- Carries the landing load from one leg to the opposite one, across the floor of a drone's hull, and supports the deck above.
- Datum: the part's middle on its underside; y runs from leg to leg.
- Below: four M3 screws for each leg's foot, at x = ±15 and y = ±149 and ±182 mm. They end in threaded blocks, made to suit this part, that sit above its underside.
- Above: the deck, 20 mm over the datum, with three M3 screws driven from above at x = -14 and y = -95, 0 and 95 mm.
- Under the deck hang the heads of six other M3 screws, 5.7 mm across and 1.65 mm high, at x = -7 and y = ±30, x = 1 and y = ±88, and x = 24 and y = ±48 mm.
- Room: a trough 61 mm wide and 397 mm long with half-round ends, reached through a round hatch of 394 mm.
- At touchdown each leg pushes up with 180 N at y = ±417 mm.
- Every gram counts.
- 600 a year.

The load is bending over a long span in 20 mm of height, so the metal belongs in the floor and roof. A stock 6061-T6 box section of 40 x 20 x 1 mm does that, and only needs sawing and milling. At 376 mm long it still passes the hatch flat.

Slots 22 mm wide through floor and roof save mass and let the deck's clinch nuts in from below. In the roof they also make room for the four screw heads that hang over this part, with at least 1.2 mm to spare at the side. A row of 10 mm holes runs along the middle of each web, where bending stress is least.

At the slots the section modulus is about 405 mm3. Even if the whole load entered at mid-span, 180 N x 417 mm = 75 N m gives 185 MPa, against a yield of 240. The slots' ends will see more than that locally.

A 28 mm window lies between each foot's screws. The roof has three 4.2 mm holes for the nuts.

CAD program (OpenSCAD, mm):

```openscad
// Floor rib.

$fn = 96;
eps = 0.01;

M3_CLEAR = 3.4;
FOOT_BOLT_X = 15;
FOOT_BOLT_Y = [149, 182];
RIB_L = 376;
RIB_W = 40;
RIB_H = 20;
RIB_T = 1;
RIB_SLOT_W = 22;
RIB_WINDOW = 28;
// the end centres of the slots in floor and roof, and a row of holes along each web
RIB_SLOTS = [[15, 84], [111, 131]];
WEB_HOLE = 10;
WEB_PITCH = 14;
WEB_HOLES = 13;
RIB_NUTS = [for (y = [-95, 0, 95]) [-14, y]];
CLINCH_HOLE = 4.2;  // self-clinching M3 nuts; in the rib an offset anvil reaches them through the slots

FOOT_BOLTS = [for (side = [-1, 1], y = FOOT_BOLT_Y, x = [-FOOT_BOLT_X, FOOT_BOLT_X]) [x, side * y]];
FOOT_MID = (FOOT_BOLT_Y[0] + FOOT_BOLT_Y[1]) / 2;

// On a cylinder about z, with its own z pointing out.
module radial(turn, r, z) {
    rotate([0, 0, turn]) translate([r, 0, z]) rotate([0, 90, 0]) children();
}

module bore(d) {
    cylinder(d = d, h = 8, center = true);
}

// Each hole of the rib, through one wall.
module rib_holes() {
    for (p = FOOT_BOLTS) translate([p[0], p[1], 0]) bore(M3_CLEAR);
    for (p = RIB_NUTS) translate([p[0], p[1], RIB_H]) bore(CLINCH_HOLE);
    for (turn = [0, 180], k = [0 : WEB_HOLES - 1])
        translate([0, (k - (WEB_HOLES - 1) / 2) * WEB_PITCH, 0])
            radial(turn, RIB_W / 2, RIB_H / 2) bore(WEB_HOLE);
}

// The slots and windows that pass through floor and roof.
module rib_openings() {
    for (side = [-1, 1]) {
        for (ends = RIB_SLOTS)
            hull()
                for (y = ends) translate([0, side * y]) circle(d = RIB_SLOT_W);
        translate([0, side * FOOT_MID]) circle(d = RIB_WINDOW);
    }
}

module rib_profile() {
    difference() {
        offset(r = RIB_T) square([RIB_W - 2 * RIB_T, RIB_H - 2 * RIB_T], center = true);
        square([RIB_W - 2 * RIB_T, RIB_H - 2 * RIB_T], center = true);
    }
}

module rib() {
    difference() {
        translate([0, 0, RIB_H / 2])
            rotate([90, 0, 0])
                linear_extrude(RIB_L, center = true) rib_profile();
        translate([0, 0, -eps]) linear_extrude(RIB_H + 2 * eps) rib_openings();
        rib_holes();
    }
}

rib();
```
